Two of these plates, 16 mm apart, sandwich the rollers of a carriage on a 10 mm square rail. From the rail's middle, x forward and y left, roller axles with 4.5 mm spigots stand at (−33, −11), (33, −11) and (0, 11); the last needs about 0.4 mm of sideways setting. A spacer with equal spigots is at (−19.5, −28.5), and a 2.5 mm brake pivot at (−21, −17). A solenoid between the plates takes M3 screws at y = −47.5: x = 7.5 and 22.5 below, x = 15 above. A 6 mm thick gimbal mount meets the rear edge at (−30.9, −31.7), its face square to a line 30° left of forward. It has a mortise of 8.2 × 4.4 mm there, and M2.5 screws 9 mm to each side that reach 8 mm in. The setting axle pushes with up to 770 N. Six a year.

I want one shape for top and bottom, laser-cut from 4 mm acetal. A single slot from x = −10.5 to 25 therefore takes the solenoid's screws in either plate.

The fixed spigots stand in reamed 4.6 mm holes. The third has a slot 5.1 mm long, and an M2 screw through the plate's edge pushes its axle toward the rail. At 770 N that screw's 5.9 mm of thread shears the acetal with 770 / (π × 2 × 5.9) = 21 MPa, and I estimate that the plate beside it comes near its yield of about 65, so the worst load leaves little in hand.

The rear edge slants to meet the mount. An 8 mm tenon, 5 mm long, locates the mount and carries upright load; T-slots beside it hold nuts, because screws tapped into a 4 mm edge would pull out sooner.

The outline runs 8.5 mm round each roller axle and measures 83 × 75 mm. Two oval windows save about 9 g a plate.

CAD program (build123d, mm):

```python
"""Carriage plate."""

from math import atan2, cos, degrees, radians, sin, tan
from build123d import *

THICK = 6
THIN = 4
TIGHT = 0.03  # a reamed seat is so much under the bearing or pin that is pressed in
RAIL = 10
CARRIAGE_GAP = 16
ROLLER_D = 12
ROLLER_OFF, ROLLER_SPAN, ROLLER_RIM = (RAIL + ROLLER_D) / 2, 33, 8.5
ROLLERS = [(0, ROLLER_OFF), (-ROLLER_SPAN, -ROLLER_OFF), (ROLLER_SPAN, -ROLLER_OFF)]
AXLE_HOLE, AXLE_SLOT = 4.6, (5.1, 4.7)  # the slot gives room to set the left roller
CARRIAGE_EDGE, CARRIAGE_CORNER = -55.5, 10
CARRIAGE_WINDOWS = [((0, -7.5), 24, 12), ((10.5, -32), 20.5, 9.5)]
CARRIAGE_SLOT = (-10.5, 25)
CARRIAGE_SPACER, BRAKE_SOLENOID = (-19.5, -28.5), (15, -47.5)
BRAKE_PIVOT = (-21, -17)
BRAKE_PIVOT_D = 2.5
GIMBAL_SKEW, GIMBAL_ASIDE = 30, 13  # the gimbal's middle, along the slanted edge from the rear roller
STANDOFF_L, FORK_T = 16, 8
MOUNT_FACE = FORK_T / 2 + STANDOFF_L + THICK
MOUNT_SCREWS = [(b, z) for b in (-3, 15) for z in (-(CARRIAGE_GAP + THIN) / 2, (CARRIAGE_GAP + THIN) / 2)]
T_SLOT, T_SLOT_NUT, T_SLOT_NUT_AT = (2.8, 8.5), (5.2, 2.8), 4.2  # the mount's screws pull on nuts in the carriage plates
MOUNT_TENON = (8, 5)
DOWN = (Align.CENTER, Align.CENTER, Align.MAX)
Y = Vector(0, 1, 0)
Z = Vector(0, 0, 1)


def polar(r, angle):
    return r * cos(radians(angle)), r * sin(radians(angle))


def on(point, way):
    """A place on a face; way points out of the material."""
    return Location(Plane(origin=point, z_dir=way))


def on_top(points, z):
    return [Pos(x, y, z) for x, y in points]


def spot(place, *point):
    return (place * Pos(*point)).position


def holes(places, d, depth):
    with Locations(*places):
        Cylinder(d / 2, depth, align=DOWN, mode=Mode.SUBTRACT)


SKEW = Vector(*polar(1, GIMBAL_SKEW))
GIMBAL = Vector(*ROLLERS[1]) - SKEW * (MOUNT_FACE + ROLLER_RIM) + Vector(*polar(GIMBAL_ASIDE, GIMBAL_SKEW - 90))
FORK_PLANE = Location(Plane(GIMBAL, x_dir=SKEW.cross(Z), z_dir=SKEW))  # x along the slanted edge, away from the rear roller, y down, z toward the carriage
T_SLOTS = [Pos(*tuple(spot(FORK_PLANE, b, 0, MOUNT_FACE))[:2]) * Rot(0, 0, GIMBAL_SKEW - 90) for b, z in MOUNT_SCREWS if z > 0]  # y points into the plate
TENON_PLACE = Pos((T_SLOTS[0].position + T_SLOTS[1].position) / 2) * Rot(0, 0, GIMBAL_SKEW - 90)
ADJUST_PLACE = on((0, ROLLER_OFF + ROLLER_RIM, THIN / 2), Y)

slope = degrees(atan2(2 * ROLLER_OFF, ROLLER_SPAN))
with BuildPart() as plate:
    with BuildSketch():
        with BuildLine():
            front = CenterArc(ROLLERS[2], ROLLER_RIM, 0, 90 - slope)
            apex = CenterArc(ROLLERS[0], ROLLER_RIM, 90 - slope, 2 * slope)
            rear = CenterArc(ROLLERS[1], ROLLER_RIM, 90 + slope, 90 - slope + GIMBAL_SKEW)
            Line(front @ 1, apex @ 0)
            Line(apex @ 1, rear @ 0)
            toe = (rear @ 1).X + ((rear @ 1).Y - CARRIAGE_EDGE) * tan(radians(GIMBAL_SKEW))
            FilletPolyline(rear @ 1, (toe, CARRIAGE_EDGE), (ROLLER_SPAN - 1, CARRIAGE_EDGE), ((front @ 0).X, -32), front @ 0, radius=CARRIAGE_CORNER)
        make_face()
        for middle, a, b in CARRIAGE_WINDOWS:
            with Locations(middle):
                Ellipse(a, b, mode=Mode.SUBTRACT)
        with Locations((sum(CARRIAGE_SLOT) / 2, BRAKE_SOLENOID[1])):
            RectangleRounded(CARRIAGE_SLOT[1] - CARRIAGE_SLOT[0], THIN, 1, mode=Mode.SUBTRACT)
        with Locations(ROLLERS[0]):
            SlotOverall(*AXLE_SLOT, rotation=90, mode=Mode.SUBTRACT)
        with Locations(TENON_PLACE):
            RectangleRounded(MOUNT_TENON[0], 2 * MOUNT_TENON[1], 1)
        with Locations(*T_SLOTS):
            RectangleRounded(T_SLOT[0], 2 * T_SLOT[1], 0.6, mode=Mode.SUBTRACT)
            with Locations((0, T_SLOT_NUT_AT)):
                Rectangle(*T_SLOT_NUT, align=(Align.CENTER, Align.MIN), mode=Mode.SUBTRACT)
    extrude(amount=THIN)
    holes(on_top([*ROLLERS[1:], CARRIAGE_SPACER], THIN), AXLE_HOLE, THIN)
    holes(on_top([BRAKE_PIVOT], THIN), BRAKE_PIVOT_D - TIGHT, THIN)
    holes([ADJUST_PLACE], 2, ROLLER_RIM)

result = plate.part
```
